This plate is the backbone of the carriage that moves a 150 kg flail head sideways. The carriage's sleeves and all its other plates are welded to it. Sideways sizes are from the carriage's middle, heights from the ground.

- Behind it: two sleeves, 60 mm across and 198 long, centred at heights 160 and 290, touching its rear face.
- Also behind: two 8 mm flanges, at heights 116 to 124 and 326 to 334, and a 12 mm upright rib from -89 to -77 sideways, with a tab 50 high centred at 225.
- Screwed to the rib: the cylinder that shifts the carriage. It runs from -77 to 433 sideways, centred at height 225, and its head, 52 mm square, lies 2 mm behind the plate's rear face.
- In front: two 8 mm lugs at 315 to 323 on each side, which carry the head.

Fixed lift plates pass 3 mm behind its rear face. The head's cheeks pass 17 mm in front of that face. With the head set to one side, one lug carries 1.2 kN of weight, and 0.5 kNm that tips it forward. Wet, muddy work; 300 a year.

One flat plate, laser-cut from S355, joins all its neighbours without a mould or a machined face. It is 8 mm thick, like the lugs and flanges welded to it. That leaves 9 mm to the head's cheeks in front.

It measures 662 x 224 mm. It reaches 8 mm past the lugs and 3 mm past the flanges, so every one of them has a ledge for its weld. A slot of 12.3 x 50.3 mm takes the rib's tab, which is welded from the front and fixes the rib's place. The lugs, flanges and sleeves have no such slots, so a jig must hold them for welding.

The lug's 1.2 kN acts 220 mm outside the sleeves: 0.26 kNm in the plane of the plate. That stresses it as a whole by only 4 MPa, even across a window 80 mm high. The strips over and under a window, each 72 mm high, also bend as they carry the weight past its 140 mm: 0.6 kN on a lever of 70 mm adds 6 MPa. Some 10 MPa is still little for S355. So I cut two windows of 140 x 80 mm between the sleeves' heights, with 30 mm corners, which save 1.3 kg. The tipping moment would twist the plate; the flanges, 210 mm apart, take it as a pair of 2.4 kN forces.

The part in FreeCAD (millimetres):

```python
"""Carriage plate. The web of a channel, whose flanges pass over and under the lift plates.

Drawn lying flat: x is sideways from the carriage's middle, y the height from the ground, and z = 0 the front face.
"""

import FreeCAD as App
import Part
from FreeCAD import Vector

SIDES = (-1, 1)
WELD_GAP = 0.3  # on the width and height of the slot that the rib's tab is welded into
LUG_T = 8
OFFSET_TRAVEL = 400
SHIFT_RAM = (-879, 225)
RIB_Y = -89
RIB_T = 12
RIB_TAB = 50
CARRIAGE_T = 8
CARRIAGE_Z = (113, 337)
CHEEK_OUT = 115
HITCH_IN = CHEEK_OUT + OFFSET_TRAVEL / 2


def rounded_box(x, y, radius):
    """A block as thick as the plate, between two x and two y, with its upright edges rounded."""
    box = Part.makeBox(max(x) - min(x), max(y) - min(y), CARRIAGE_T, Vector(min(x), min(y), 0))
    return box.makeFillet(radius, [e for e in box.Edges if e.BoundBox.ZLength > CARRIAGE_T / 2])


CARRIAGE_HALF = HITCH_IN + LUG_T + 8

plate = rounded_box((-CARRIAGE_HALF, CARRIAGE_HALF), CARRIAGE_Z, 4)
cuts = [rounded_box((side * 135, side * 275), (185, 265), 30) for side in SIDES]

# the rib's tab is welded from the front
slot_w, slot_h = RIB_T + WELD_GAP, RIB_TAB + WELD_GAP
cuts.append(Part.makeBox(slot_w, slot_h, CARRIAGE_T,
                         Vector(RIB_Y + RIB_T / 2 - slot_w / 2, SHIFT_RAM[1] - slot_h / 2, 0)))

result = plate.cut(cuts)
Part.show(result)
```
